The gearmotor of a mower's track is bolted to an upright 8 mm steel plate, and a piece is needed to join this plate to the 4 mm steel wall of the track's beam, across a parallel gap of 20 mm. Measured from the sprocket's axis, the two faces overlap from 100 to 235 mm forward and from 38 to 108 mm below. The joint takes 170 N m about that axis and a track pull of 1,650 N through it, 85 mm outboard of the gap's middle, stands in mud and wash water, and is needed 600 times a year, once for each track.

The gap is a stock size: rectangular S235 tube, 60 x 20 x 2.5 mm, fills it on its 20 mm side with no machining. It is sawn to 125 mm, lies fore and aft and is welded to both faces. Its open ends let water out.

Its middle is 70 mm below the sprocket's axis, so the moment on it is 170 + 1,650 x 0.07 = 286 N m. The top and bottom walls, 57.5 mm apart, take this as 5.0 kN each, or 16 MPa over 125 x 2.5 mm. The direct pull adds under 3 MPa, and its 85 mm offset another 11. A solid block would be heavier and gain nothing.

CAD program (FreeCAD, mm):

```python
"""Drive spacer.

The origin is the middle of its rear end, 102 mm forward of the sprocket's axis and 70 mm below it, midway across the gap.
Forward is -y and up is +z.
"""

import FreeCAD as App
import Part
from FreeCAD import Vector

TRACK_X = 560
BEAM_W = 150
DRIVE_X = 457
DRIVE_T = 8
SPACER_H = 60
SPACER_L = 125
SPACER_WALL = 2.5


def rounded_bar(w, h, r, length):
    bar = Part.makeBox(w, length, h, Vector(-w / 2, -length, -h / 2))
    long_edges = [e for e in bar.Edges if abs(e.CenterOfMass.y + length / 2) < 0.001]
    return bar.makeFillet(r, long_edges)


def box_section(w, h, wall, r, length):
    outer = rounded_bar(w, h, r, length)
    inner = rounded_bar(w - 2 * wall, h - 2 * wall, r - wall, length)
    return outer.cut(inner)


SPACER_W = TRACK_X - BEAM_W / 2 - DRIVE_X - DRIVE_T

spacer = box_section(SPACER_W, SPACER_H, SPACER_WALL, 2 * SPACER_WALL, SPACER_L)

result = spacer
Part.show(result)
```
